All the control units of a mobile robot sit on one tray above its battery, and the tray lifts out as a whole. It rests on two rails with M6 nuts on a rectangle 256 mm long and 194 mm wide, whose centre is the datum; the nuts may be 2 mm out. The rails reach in to 86 mm from the middle line on tabs 34 mm long at these nuts, but only to 108 mm between them, and end at ±145 mm along; elsewhere there is room for nuts under the tray. The chassis sides are 243 mm apart. Units have M4 screws across the tray: a relay at −128 mm along (screws at ±70 across), a radio at −54 (−99 and −9), a gyroscope at −54 (30 and 90), and two drivers at +179 (±9 and ±99). A circuit board has M3 holes 90 × 140 mm, centred at +61, and must stand clear of the metal. The units weigh under 2 kg together. The bay is closed but can be damp, and the robot shakes. 120 a year.

With less than 2 kg on it, the tray needs stiffness against shaking rather than strength. It is 2 mm DC01, laser-cut and folded up 32 mm along both long sides. The ends stay open for cables.

At 226 mm wide it has 8.5 mm on each side between the chassis plates, and at 385 mm long it holds every unit in one layer. The four rail holes are 11 mm for M6, so the tray can shift 2.5 mm to find nuts that are out of place; thick washers bridge the holes.

The units are fixed from above, where a spanner can't reach underneath. Ten 5.4 mm holes therefore take pressed-in M4 nuts, and four 4.2 mm holes take standoffs that hold the board clear. Zinc plating protects the sheet from damp.

The model, in CadQuery:

```python
"""Control tray. The brief's datum is x = RAIL_X, y = 0, with x along the tray; the upper face of its floor is z = TRAY_Z."""

import cadquery as cq

TRAY_X0, TRAY_X1, TRAY_Y, TRAY_Z, TRAY_T = -665, -280, 113, 596, 2  # it lies on two rails, 8.5 clear of each chassis side
TRAY_PITCH = (256, 194)
TRAY_HOLE = 11
RAIL_X = -504
DRIVER_BOX = (70, 100, 30)
GYRO_BOX = (44, 70, 22)
RELAY_BOX = (56, 150, 30)
EAR = 10
RELAY_AT, RADIO_AT, GYRO_AT, DRIVERS_AT = (-632, 0), (-558, -54), (-558, 60), ((-325, -54), (-325, 54))
BOARD_X = -443
BOARD_HOLES = (90, 140)
CLINCH_HOLE = {4: 5.4, 6: 8.7}
BOTH = (-1, 1)


def ears_of(box, centre=(0, 0)):
    return [(centre[0], centre[1] + s * (box[1] - EAR) / 2) for s in BOTH]


def floor_at(x):
    """A workplane on the upper face of the floor, centred on (x, 0)."""
    return cq.Workplane("XY", origin=(x, 0, TRAY_Z))


length = TRAY_X1 - TRAY_X0

# The inner bend radius is one thickness
inside = (
    floor_at(TRAY_X0)
    .box(length, 2 * (TRAY_Y - TRAY_T), 30, centered=(False, True, False))
    .edges("|X and <Z")
    .fillet(TRAY_T)
)

piece = (
    cq.Workplane("XY", origin=(TRAY_X0, 0, TRAY_Z - TRAY_T))
    .box(length, 2 * TRAY_Y, 30 + TRAY_T, centered=(False, True, False))
    .edges("|X and <Z")
    .fillet(2 * TRAY_T)
    .cut(inside)
)

clinch_points = (
    ears_of(RELAY_BOX, RELAY_AT)
    + ears_of(GYRO_BOX, GYRO_AT)
    + [p for centre in (RADIO_AT, *DRIVERS_AT) for p in ears_of(DRIVER_BOX, centre)]
)

result = (
    piece
    .copyWorkplane(floor_at(RAIL_X))
    .rarray(*TRAY_PITCH, 2, 2)
    .hole(TRAY_HOLE)
    .copyWorkplane(floor_at(0))
    .pushPoints(clinch_points)
    .hole(CLINCH_HOLE[4])
    .copyWorkplane(floor_at(BOARD_X))
    .rarray(*BOARD_HOLES, 2, 2)
    .hole(4.2)
)
```
